- This part holds a catch pin on each side of a pipe crawler's hull. A hoisting hook grips the pin and lifts the chassis.
- Datum: the hull's flat brass flank, and the height of the wheel axles.
- The pin is 6 mm thick and 14 mm long. It starts at the flank and points straight out, 53 mm above the axles.
- The hook occupies 6.5 to 11.5 mm from the flank.
- With the crawler's lift down, one of its links lies 2 mm inboard of the flank's plane, from 54 mm above the axles upward.
- The flank is flat up to 34 mm. It is solid above 20.3 mm; below that only 3.6 mm of metal covers a gear room.
- Pull: 187 N straight up on each pin, double in a jerk.
- Push: the hoist pulls the pair of hooks with 470 N, 35 mm ahead of their pivot, and the pins lie 33 mm below that pivot. So each pin is also pushed toward the front with 235 x 35 / 33 = 250 N, double in a jerk.
- Wet sewage, knocks from debris.
- Needed: 200 a year.

The pin stands above the hull's edge, so the part is a flat upright plate that reaches from the solid rim of the flank up to the pin. It is laser-cut from 5 mm stainless 304, 24 mm wide, from 20 to 62 mm above the axles, with rounded corners. Stainless steel needs no coating, and a stainless pin can be welded into it.

The pin sits in a 6 mm eye, and is welded round its end on the inner face. The weld is dressed flush, because the lift's link passes 2 mm behind it. At 5 mm the plate leaves 1.5 mm between itself and the hook.

Two countersunk M4 screws sit at 29 mm, where the flank is solid, so they don't break into the gear room. Their heads lie flush.

The hook pulls 9 mm out from the flank: 187 x 9 = 1,680 N·mm. Across the 18 mm of plate left beside the eye that is 22 MPa, or 45 MPa in a jerk.

The push toward the front bends the plate edgewise. It bends most at the screws, 24 mm below the pin: 250 x 24 = 6,000 N·mm. Across the plate less their two countersunk holes that is 20 MPa, or 40 MPa in a jerk. The screws stand 12 mm apart and 24 mm below the pin, so the push loads each with 250 x 24 / 12 = 500 N up or down. With its half of the pull and of the push, the worse one carries 610 N across its thread, or 1,210 N in a jerk. That is 140 MPa, and a stainless A2-70 screw bears about 260 MPa in shear.

The model, in CadQuery:

```python
"""Strap tab, lying flat: x runs along the hull from the pin, y up from the height of the axles, z out from the flank."""

import cadquery as cq

CLEAR = {2: 2.4, 2.5: 2.9, 3: 3.4, 4: 4.5, 5: 5.5, 6: 6.6, 8: 9}
SUNK_HEAD = 2.24  # ISO 10642, times the thread
TAB_W, TAB_T, TAB_Z, TAB_SCREWS_Z, TAB_EYE_Z = 24, 5, (20, 62), 29, 53
TAB_SCREWS = [(s * 6, TAB_SCREWS_Z) for s in (1, -1)]

result = (
    cq.Workplane("XY", origin=(0, TAB_Z[0], 0))
    .box(TAB_W, TAB_Z[1] - TAB_Z[0], TAB_T, centered=(True, False, False))
    .edges("|Z")
    .fillet(4)
    .faces(">Z")
    .workplane(origin=(0, 0, 0))
    .pushPoints(TAB_SCREWS)
    .cskHole(CLEAR[4], SUNK_HEAD * 4, 90)
    .faces(">Z")
    .workplane(origin=(0, 0, 0))
    .pushPoints([(0, TAB_EYE_Z)])
    .hole(6)
)
```
